A loop of moving leads inside a machine's hood needs a fixed end, held well above the rib that is there to carry it.

- Rib: a flat upright face with two M3 threads, one 26 above the other. Take the lower as datum. The rib's top edge is 41 above it.
- Cable clip: fastened by one M3 screw, 162 above the datum and 2.5 further back. Its seat is in the plane of the rib's face, and the clip lies inward of that plane, away from the hood's wall.
- The hood's wall is 14.5 outside the rib's face; screw heads must fit in that space too.
- Pull from the leads: allow 10 N, square to the rib's face. The clip should move less than 1.5 mm.
- Dry, inside the hood. The same item must serve on the left or right side.
- 200 a year.

A flat strip is enough here, since all three fixings lie in one plane. It is cut from 3.42 mm S235, 14 wide and 176 long, with 3 mm corners, and zinc plated.

Pulled away from the rib, the post bends from its upper screw, over 162 - 26 = 136 mm. With 10 N at the clip, the stress across that screw's hole is 10 x 136 / (10.6 x 3.42² / 6) = 66 MPa, and the clip moves about 1 mm.

The two lower holes are 3.4 clearance holes. The clip's hole is tapped M3 right through, which gives nearly seven turns of thread and needs no nut behind. Since every hole goes through, the post works on either side. With 3 mm screw heads it takes about 6.4 of the 14.5 mm to the hood, and the clip screw's end reaches 7.

The part in build123d (millimetres):

```python
"""Loop post. Holds the standing end of the leads' loop

X is the strip's thickness, Y runs back and Z up. The datum, the lower rib screw, is at Y 122, Z 59.
"""

from dataclasses import dataclass
from math import cos, radians, sin, sqrt, tan
from build123d import *

UP = (0, 0, 1)
BACK = (0, 1, 0)
RIGHT = (1, 0, 0)
LEFT = (-1, 0, 0)
ON_BASE = (Align.CENTER, Align.CENTER, Align.MIN)
PITCH = {3: 0.5, 4: 0.7, 5: 0.8, 6: 1.0, 8: 1.25}
TAP_DRILL = {3: 2.5, 4: 3.3, 5: 4.2, 6: 5.0, 8: 6.8}
CLEARANCE = {3: 3.4, 4: 4.5, 5: 5.5, 6: 6.6, 8: 9.0}
DRILL_POINT = 140
AXIS_Z = 221  # the clip's screw above Z0
PORT_Y = 109
PORT_Z = 72
SOCKET_PITCH = 26
POWER_D = 6.5
SIGNAL_D = 5.5
BUNDLE_D = POWER_D + SIGNAL_D
CLIP_REACH = 13
CLIP_T = 1
CLIP_H = BUNDLE_D / 2 + CLIP_T  # from its seat to the middle of the bundle
DRUM_WEB = 130.5
LOOP_Y = DRUM_WEB + CLIP_H
POST_W, POST_T, POST_END, POST_R = 14, 3.42, 7, 3


@dataclass(frozen=True)
class Holes:
    """Like holes: their mouths, the way in, the drill, and the thread, counterbore or reamed size that follows it."""

    name: str
    at: list
    way: tuple
    d: float
    depth: float
    blind: bool = False
    then: str = ""
    size: float = 0
    size_depth: float = 0
    pitch: float = 0


def tapped(name, at, way, m, depth, through=False):
    return Holes(name, at, way, TAP_DRILL[m], depth + (0 if through else 3 * PITCH[m]), not through, "tap", m, depth, PITCH[m])


def polar(r, angle):
    return r * cos(radians(angle)), r * sin(radians(angle))


def bolt_circle(d, count, start=0, centre=(0, 0)):
    return [(centre[0] + u, centre[1] + v) for u, v in (polar(d / 2, start + 360 * k / count) for k in range(count))]


def on_x(x, points):
    return [(x, u, v) for u, v in points]


SOCKET_BOLTS = bolt_circle(SOCKET_PITCH * sqrt(2), 4, 45, (PORT_Y, PORT_Z))
POST_BOLTS, POST_CLIP = SOCKET_BOLTS[::3], (LOOP_Y - CLIP_REACH, AXIS_Z)
POST_CLIP_THREAD = tapped("clip thread", on_x(POST_T, [POST_CLIP]), LEFT, 3, POST_T, through=True)


def facing(at, way):
    """A plane at a mouth, with Z out of the material."""
    return Plane(at, z_dir=-Vector(way))


def bore(at, way, d, depth):
    """Flat-bottomed holes from the mouths inward."""
    with Locations(*[facing(Vector(p) + Vector(way) * depth / 2, way) for p in at]):
        Hole(d / 2, depth / 2)


def drill(*patterns):
    for h in patterns:
        bore(h.at, h.way, h.d, h.depth)
        if h.then:
            bore(h.at, h.way, h.size, h.size_depth)
        if h.blind:
            with Locations(*[Plane(Vector(p) + Vector(h.way) * h.depth, z_dir=h.way) for p in h.at]):
                Cone(h.d / 2, 0, h.d / 2 / tan(radians(DRILL_POINT / 2)), align=ON_BASE, mode=Mode.SUBTRACT)


def outline(corners):
    """A sketch of a polygon; a third number at a corner rounds it."""
    with BuildSketch() as sketch:
        with BuildLine():
            Polyline([c[:2] for c in corners], close=True)
        make_face()
        for u, v, *r in corners:
            if r:
                fillet(sketch.vertices().sort_by_distance((u, v, 0))[0], r[0])
    return sketch.sketch


def slab(sketch, axis, start, end, mode=Mode.ADD):
    """Extrudes a sketch along an axis; it is drawn in the other two, in the order x, y, z."""
    plane, way = {"x": (Plane.YZ.offset(start), RIGHT), "y": (Plane.XZ.offset(-start), BACK), "z": (Plane.XY.offset(start), UP)}[axis]
    extrude(plane * sketch, end - start, dir=way, mode=mode)


def rectangle(u, v, *r):
    return [(u[0], v[0], *r), (u[1], v[0], *r), (u[1], v[1], *r), (u[0], v[1], *r)]


def centred(width):
    return -width / 2, width / 2


POST_OUTLINE = rectangle([POST_BOLTS[0][0] + y for y in centred(POST_W)], (POST_BOLTS[1][1] - POST_END, AXIS_Z + POST_END), POST_R)

with BuildPart() as part:
    slab(outline(POST_OUTLINE), "x", 0, POST_T)
    bore(on_x(0, POST_BOLTS), RIGHT, CLEARANCE[3], POST_T)
    drill(POST_CLIP_THREAD)

result = part.part
```
